- Closes the underside and lower flanks of a cargo helicopter's nose. It carries no flight loads.
- Distances run aft from the camera's upright axis.
- A round camera collar, 352 across, stands at 0. Its level rim juts out of the slope ahead, and ends up to 90 above it behind.
- A steel bow at 259 offers two M5 threads, 28 either side of the middle. The same screws hold an antenna base under the panel; the 4 mm leads of its two rod antennas come up 65 either side.
- A radiator, 480 wide, blows out through the slope around 483; a foam strip 14 wide seals its edge to the panel.
- The frame offers M5 threads at 1,064, 160 either side. Their button screws come with washers 20 across.
- The next panel, 1,537 long and free to slide on its screws, begins at 1,087.5. The landing legs pass up through both flanks there.
- A lamp shines through each flank. The upper edge tucks 12 inside the cowl above.
- -20 to +40 °C, full sun, rain, stones.
- 40 a year.

A large curved skin with no load, 40 times a year, suits thermoforming: one simple tool, then a router for the openings. I use 3.5 mm ABS, painted grey. The flanks lean out by 3° toward the top, so the panel lifts off its tool.

Five slots, 430 mm across by 37 mm along the slope, let the radiator's air out. They end 11 mm inside the foam seal on either side, so the air can't turn back into the nose. The camera's opening is 368 mm, 8 mm clear all round. Behind the camera, though, the collar ends up to 90 mm above the panel, and rain and stones can get into the nose. I have asked the collar's designer for a skirt there, cut to the slope, 90 mm deep at the back and no wider than the collar's 352 mm. It then hangs in the opening with the same 8 mm clear. That slit stays open, so spray and grit can still get through.

Sun sets the fixings. The panel is held at the bow through 5.5 mm holes and grows aft from there. Over 805 mm and 40 °C it outgrows the steel by about 2.2 mm. The rear holes are therefore 11 mm, which gives an M5 screw 3 mm each way. Its 9.5 mm head would slip through, so a 20 mm washer goes under it, and the screw is only snugged, in thread locker, to let the panel slide.

The rear edge ends at 1,081.5, 6 mm short of the next panel. Over the same 40 °C it comes 2.2 mm aft and the next panel about 2 mm forward, which leaves 1.8 mm. With a gap of only 3 mm the two would meet and buckle.

The notches for the legs are open at the top. Lamp windows and antenna holes are routed too.

CAD program (CadQuery, mm):

```python
"""Chin panel, the front length of the helicopter's grey lower shell. x runs aft, with the camera's axis at x = -1746; z is the height above the ground."""

import math
import cadquery as cq


def sin(a):
    return math.sin(math.radians(a))


def cos(a):
    return math.cos(math.radians(a))


def tan(a):
    return math.tan(math.radians(a))


CLEAR = {3: 3.4, 4: 4.5, 5: 5.5, 6: 6.6, 8: 9, 10: 11, 12: 13.5}
RAIL_Y = 160
CHIN_BOW_X = -1487
UNDER_SCREWS = [(0, -28), (0, 28)]
SHELL_T = 3.5
BELLY_Z = 635
RIM_FRONT = [(-2100, 1222), (-1800, 1222), (-1535, 1202), (-1078, 1099), (-790, 1012), (-425, 924)]  # the lower edge of the cowl above: x, z
HULL_JOINTS = (-660, 880)
TUCK = 12
SHELL_GAP = 3
SUN_TRIM = 3  # more off the chin panel's rear edge: it and the next panel grow 4.2 towards each other in the sun
PANEL_HOLE = 11
CHIN, STERN, HULL_LEAN, HULL_TOP = 30, 36, 3, 1440


def chin_z(x):
    return 1165 - (x + 1890) * tan(CHIN)


def stern_z(x):
    return 760 + (x - 1250) * tan(STERN)


HULL = [  # the grey shell: x, keel, half width 1000 above the ground, bilge radius
    (-2005, chin_z(-2005), 112, 30), (-1960, chin_z(-1960), 184, 34), (-1890, chin_z(-1890), 230, 42), (-1750, chin_z(-1750), 270, 58),
    (-1550, chin_z(-1550), 297, 76), (-1370, chin_z(-1370), 316, 86), (-1160, chin_z(-1160), 333, 92), (-980, 662, 350, 115),
    (-780, BELLY_Z, 364, 135), (-400, BELLY_Z, 371, 145), (200, BELLY_Z, 359, 140), (700, BELLY_Z, 346, 130),
    (930, BELLY_Z, 334, 125), (1100, 668, 318, 125), (1250, stern_z(1250), 299, 120), (1350, stern_z(1350), 286, 115),
    (1500, stern_z(1500), 264, 105), (1760, stern_z(1760), 210, 85), (1950, stern_z(1950), 140, 55), (2075, stern_z(2075), 68, 28)]
LOUVRES_X, LOUVRE_W, LOUVRE_HALF = (-1369, -1316, -1263, -1210, -1157), 32, 215
LAMP_WINDOW = [(-1420, 1100, 18), (-1072, 992, 44), (-1092, 928, 38)]  # x, z, radius of its corners
CAMERA_X = -1746
CUP_R = (176, 182)
ANTENNA_Y = 65
LEG_NOTCH_Z = 735
LEG = dict(notch=(3, 17), corners=[(-1126, 35), (-853, 35), (-428, 918), (-775, 1000)])  # corners as x and height: front foot, rear foot, rear top, front top
BELLY_SCREWS = [(-682, -RAIL_Y), (-682, RAIL_Y)]


def tangent(a, b):
    """Where the line that runs anticlockwise round two circles (x, y, radius; negative if it passes inside) touches each."""
    way = math.atan2(b[1] - a[1], b[0] - a[0]) - math.acos((a[2] - b[2]) / math.dist(a[:2], b[:2]))
    return [(x + r * math.cos(way), y + r * math.sin(way)) for x, y, r in (a, b)]


def band_round(circles, plane="XY"):
    """The outline of a band round circles that are listed anticlockwise."""
    runs = [tangent(a, b) for a, b in zip(circles, circles[1:] + circles[:1])]
    figure = cq.Workplane(plane).moveTo(*runs[0][0])
    for (_, b), (c, _) in zip(runs, runs[1:] + runs[:1]):
        figure = figure.lineTo(*b).tangentArcPoint(c, relative=False)
    return figure.close()


def eased(rows, x):
    """The row at x, on curves that pass through the given rows and never overshoot them."""
    rates = [[(v - u) / (b[0] - a[0]) for u, v in zip(a, b)] for a, b in zip(rows, rows[1:])]
    slopes = [rates[0], *([2 * p * q / (p + q) if p * q > 0 else 0 for p, q in zip(a, b)] for a, b in zip(rates, rates[1:])), rates[-1]]
    k = min(max(sum(r[0] <= x for r in rows) - 1, 0), len(rows) - 2)
    h = rows[k + 1][0] - rows[k][0]
    t = (x - rows[k][0]) / h
    return [(1 + 2 * t) * (1 - t) ** 2 * a + t * (1 - t) ** 2 * h * p + t * t * (3 - 2 * t) * b + t * t * (t - 1) * h * q for a, b, p, q in zip(rows[k], rows[k + 1], slopes[k], slopes[k + 1])]


def hull_section(x, wall=0.0):
    _, keel, half, r = eased(HULL, x)
    _, rise, flare, _ = (v - u for u, v in zip(eased(HULL, x - 0.5), eased(HULL, x + 0.5)))
    keel, half, r = keel + wall * math.hypot(1, rise), half - wall * math.hypot(1, flare), r - wall
    chine, up = cq.Vector(x, half + (keel - 1000) * tan(HULL_LEAN), keel), cq.Vector(0, sin(HULL_LEAN), cos(HULL_LEAN))
    bilge = [chine - cq.Vector(0, r, 0), chine - cq.Vector(0, 0.44 * r, 0), chine + up * (0.44 * r), chine + up * r, chine + up * (HULL_TOP + wall - keel)]
    port = [cq.Vector(p.x, -p.y, p.z) for p in bilge[::-1]]
    return cq.Wire.assembleEdges([
        cq.Edge.makeLine(port[4], bilge[0]),
        cq.Edge.makeBezier(bilge[:4]),
        cq.Edge.makeLine(bilge[3], bilge[4]),
        cq.Edge.makeLine(bilge[4], port[0]),
        cq.Edge.makeLine(port[0], port[1]),
        cq.Edge.makeBezier(port[1:]),
    ])


def hull(wall=0.0):
    """The grey shell's body, or the room inside it."""
    nose, tail = HULL[0][0], HULL[-1][0]
    stations = [nose + (tail - nose) * (0.55 * k / 45 + 0.45 * (1 - cos(4 * k)) / 2) for k in range(46)]
    flat = [x for x, keel, *_ in HULL if keel == BELLY_Z]
    close = [x + dx for x in (flat[0], flat[-1]) for dx in (-70, -25, 0, 25, 70)]  # where the flat belly ends
    sections = [hull_section(x, wall) for x in sorted(close + [x for x in stations if min(abs(x - c) for c in close) > 40])]
    return cq.Workplane(obj=cq.Solid.makeLoft(sections))


def below_rim(lift=0.0):
    rim = [(x, z + lift) for x, z in RIM_FRONT]
    return (
        cq.Workplane("XZ")
        .moveTo(*rim[0])
        .spline(rim[1:], includeCurrent=True)
        .lineTo(rim[-1][0], 500)
        .lineTo(rim[0][0], 500)
        .close()
        .extrude(500, both=True)
    )


def between(x0, x1):
    return cq.Workplane("XY").box(x1 - x0, 2000, 2000, centered=(False, True, False)).translate((x0, 0, 0))


def leg_notch():
    (a, b, c, d), top = LEG["corners"], 1300
    ahead, behind = LEG["notch"]

    def front(z):
        return a[0] + (d[0] - a[0]) * (z - a[1]) / (d[1] - a[1]) - ahead

    def rear(z):
        return b[0] + (c[0] - b[0]) * (z - b[1]) / (c[1] - b[1]) + behind

    return (
        cq.Workplane("XZ")
        .polyline([(front(LEG_NOTCH_Z), LEG_NOTCH_Z), (rear(LEG_NOTCH_Z), LEG_NOTCH_Z), (rear(top), top), (front(top), top)])
        .close()
        .extrude(500, both=True)
        .edges("|Y")
        .edges("<Z")
        .fillet(12)
    )


def grey_shell():
    x0, x1 = HULL[0][0] + 1.2, HULL_JOINTS[0] - SHELL_GAP / 2 - SUN_TRIM
    return (
        hull()
        .intersect(between(x0, x1))
        .intersect(below_rim(TUCK))
        .cut(hull(SHELL_T))
        .cut(leg_notch())
        .cut(band_round(LAMP_WINDOW[::-1], "XZ").extrude(500, both=True))
        .cut(cq.Workplane("XY", origin=(0, 0, BELLY_Z - 10)).pushPoints(BELLY_SCREWS).circle(PANEL_HOLE / 2).extrude(20))
    )


camera_cup = cq.Workplane("XY", origin=(CAMERA_X, 0, 900)).circle(CUP_R[1] + 2).extrude(400)

louvres = (
    cq.Workplane("XY", origin=(0, 0, 700))
    .pushPoints([(x, 0) for x in LOUVRES_X])
    .slot2D(2 * LOUVRE_HALF, LOUVRE_W, 90)
    .extrude(220)
)

# On the outside of the chin, square to it
on_chin = cq.Plane(origin=(CHIN_BOW_X, 0, chin_z(CHIN_BOW_X)), xDir=(cos(CHIN), 0, -sin(CHIN)), normal=(sin(CHIN), 0, cos(CHIN)))
under_screws = cq.Workplane(on_chin).pushPoints(UNDER_SCREWS).circle(CLEAR[5] / 2).extrude(10, both=True)

antenna_holes = (
    cq.Workplane("XY", origin=(CHIN_BOW_X, 0, 900))
    .pushPoints([(0, -ANTENNA_Y), (0, ANTENNA_Y)])
    .circle(5)
    .extrude(60)
)

result = grey_shell().cut(camera_cup).cut(louvres).cut(under_screws).cut(antenna_holes)
```
